Design the leg for a small display stand in the Chinese manner. Measure from the stand's outer corner, at desk level; x and y run inward along the two sides.

- The rosewood frame rests on it at z = 80, its outer faces at x = 0 and y = 0. Its rails, 23.5 wide and 13 high, are mitred over the leg, with one mortise in each. The frame's underside curves down to meet the leg: R8 about 21 mm in, z = 74, on both sides.
- Frame mortises: 5.8 x 3.5, round-ended, 7 deep, centred at (12.2, 5.7), long along x, and (5.7, 12.2), long along y.
- Two round rods tie it to its neighbours, one along x and one along y. Their axes are 7.5 in from the outer faces at z = 22.5, and their shoulders stop 16 in. Their 5.4 diameter tenons are mitred together and reach 9.5 past the shoulders.
- Loads: 100 N down; 50 N sideways at the foot.
- Nothing may project past the outer faces.
- 8,000 a year, ideally one pattern for all corners.

One pattern serves four corners only if both sides are alike, so the leg has the same outline cut from two sides of a square rosewood blank, grain upright.

The shank is 13 mm square. An 8 mm haunch continues the frame's curve and widens the top to 15.7 mm, which makes room for two tenons that reach 15.05 mm in. They are 5.7 x 3.4 mm and 6.5 mm high, which leaves 0.5 mm for glue. The flat shoulder round them carries the weight.

At the knee the inner faces step out to 16 mm, to meet the rods' shoulders. Two 5.5 mm holes, 10 mm deep, meet inside and leave about 2 mm of wall outside.

Below, the leg narrows to a 9.5 mm ankle and curls into a scroll foot with a 7 mm square sole. With 100 N at the sole's rounded outer corner, 5.9 mm off centre both ways, the ankle sees 2 x 590 / 143 + 1 = about 9 MPa, against about 118. The long edges are rounded to 2 mm.

The model, in FreeCAD:

```python
"""Leg. The origin is on the floor under the outer corner. Both sides are alike, so that one leg serves every corner."""

import FreeCAD as App
import Part
from FreeCAD import Vector
from math import asin, cos, sin, sqrt

HEIGHT = 93
EDGE_R = 2  # on the leg's long edges
HAUNCH_R = 8  # where a rail's underside curves into a leg
RAIL_W, RAIL_H = 23.5, 13
RELIEF = 2  # of a rail's underside between the legs; the joint with the leg lies so much lower
PLAY = 0.1  # comes off each tenon
END_ROOM = 0.5  # beyond each tenon's end, for spare glue
LEAD_IN = 0.4  # chamfer on the tenons
LEG_MORTISE_L, LEG_MORTISE_W, LEG_MORTISE_DEPTH = 5.8, 3.5, 7  # under each end of each rail
LEG_MORTISE_ALONG, LEG_MORTISE_ACROSS = 12.2, 5.7  # insets of its middle, which leave 2 of wood to the mitre and to the rail's sloping top
HOLE_D, HOLE_DEPTH = 5.5, 10  # two meet in each knee, for the stretchers' mitred tenons
LEG_W, KNEE_W, ANKLE_INSET, ANKLE_Z = 13, 16, 6.5, 13
OUTER_FACE = [(0, 26, 14), (ANKLE_INSET, 14.5, 4.5), (ANKLE_INSET, ANKLE_Z, 0)]  # knee, hollow, ankle
INNER_FACE = [(KNEE_W, ANKLE_Z, 0), (KNEE_W, 27.5, 5), (LEG_W, 32, 10)]  # ankle, knee, shank
FOOT = [  # rows of (height, outer inset, inner inset, corner radius), from the sole over the toe to the ankle
    (0, 4.5, 11.5, 3),
    (3, 2, 14, 4),
    (7, 2, 15.5, 4),
    (10.5, 5, KNEE_W, 2.5),
    (ANKLE_Z, ANKLE_INSET, KNEE_W, EDGE_R),
]
STRETCHER_Z, STRETCHER_INSET = 22.5, 7.5
LEG_H = HEIGHT - RAIL_H
HAUNCH_W = LEG_W + HAUNCH_R - sqrt(HAUNCH_R**2 - (HAUNCH_R - RELIEF) ** 2)


def leg_profile():
    """The leg above its ankle, as seen from the side, extruded over the rail's width."""
    rows = [*OUTER_FACE, *INNER_FACE]
    haunch_z = LEG_H + RELIEF - HAUNCH_R
    points = [(HAUNCH_W, LEG_H), (0, LEG_H)] + [row[:2] for row in rows] + [(LEG_W, haunch_z)]
    points = [Vector(x, 0, z) for x, z in points]
    half = asin((HAUNCH_R - RELIEF) / HAUNCH_R) / 2
    middle = Vector(LEG_W + HAUNCH_R * (1 - cos(half)), 0, haunch_z + HAUNCH_R * sin(half))
    haunch = Part.Arc(points[-1], middle, points[0]).toShape()
    outline = Part.Wire([*Part.makePolygon(points).Edges, haunch])
    profile = Part.Face(outline).extrude(Vector(0, RAIL_W, 0))
    for inset, height, radius in rows:
        if radius:
            corner = Vector(inset, RAIL_W / 2, height)
            edge = min(profile.Edges, key=lambda e: e.CenterOfMass.distanceToPoint(corner))
            profile = profile.makeFillet(radius, [edge])
    return profile


def rounded_outline(height, radius, corners):
    """A closed wire of arcs, given as (x, y, start angle, end angle), with straight lines between them."""
    arcs = [
        Part.makeCircle(radius, Vector(x, y, height), Vector(0, 0, 1), start, end)
        for x, y, start, end in corners
    ]
    edges = []
    for i, arc in enumerate(arcs):
        edges += [Part.makeLine(arcs[i - 1].Vertexes[-1].Point, arc.Vertexes[0].Point), arc]
    return Part.Wire(edges)


def scroll_foot():
    sections = []
    for height, outer, inner, radius in FOOT:
        low, high = outer + radius, inner - radius
        corners = [(high, low, 270, 360), (high, high, 0, 90), (low, high, 90, 180), (low, low, 180, 270)]
        sections.append(rounded_outline(height, radius, corners))
    return Part.makeLoft(sections, True, False, False, 8)


side = leg_profile()
leg = side.common(side.rotated(Vector(0, 0, 0), Vector(0, 0, 1), 90).translated(Vector(RAIL_W, 0, 0)))
leg = leg.removeSplitter()
long_edges = [e for e in leg.Edges if abs(e.Vertexes[0].Z - e.Vertexes[-1].Z) > 0.01]
leg = leg.makeFillet(EDGE_R, long_edges)
leg = leg.fuse(scroll_foot())

# Two tenons at right angles, one into each rail, pin the mitre shut
reach = (LEG_MORTISE_L - LEG_MORTISE_W) / 2
tenon_ends = [
    (LEG_MORTISE_ALONG + reach, LEG_MORTISE_ACROSS, -90, 90),
    (LEG_MORTISE_ALONG - reach, LEG_MORTISE_ACROSS, 90, 270),
]
tenon = Part.Face(rounded_outline(LEG_H, (LEG_MORTISE_W - PLAY) / 2, tenon_ends))
tenon = tenon.extrude(Vector(0, 0, LEG_MORTISE_DEPTH - END_ROOM))
tenon = tenon.makeChamfer(LEAD_IN, [e for e in tenon.Edges if e.BoundBox.ZMin > LEG_H + 1])
leg = leg.multiFuse([tenon, tenon.mirror(Vector(0, 0, 0), Vector(1, -1, 0))])

# Blind holes for the stretchers
hole_x = Part.makeCylinder(HOLE_D / 2, HOLE_DEPTH, Vector(KNEE_W, STRETCHER_INSET, STRETCHER_Z), Vector(-1, 0, 0))
hole_y = Part.makeCylinder(HOLE_D / 2, HOLE_DEPTH, Vector(STRETCHER_INSET, KNEE_W, STRETCHER_Z), Vector(0, -1, 0))
leg = leg.cut(hole_x).cut(hole_y)

result = leg.removeSplitter()
Part.show(result)
```
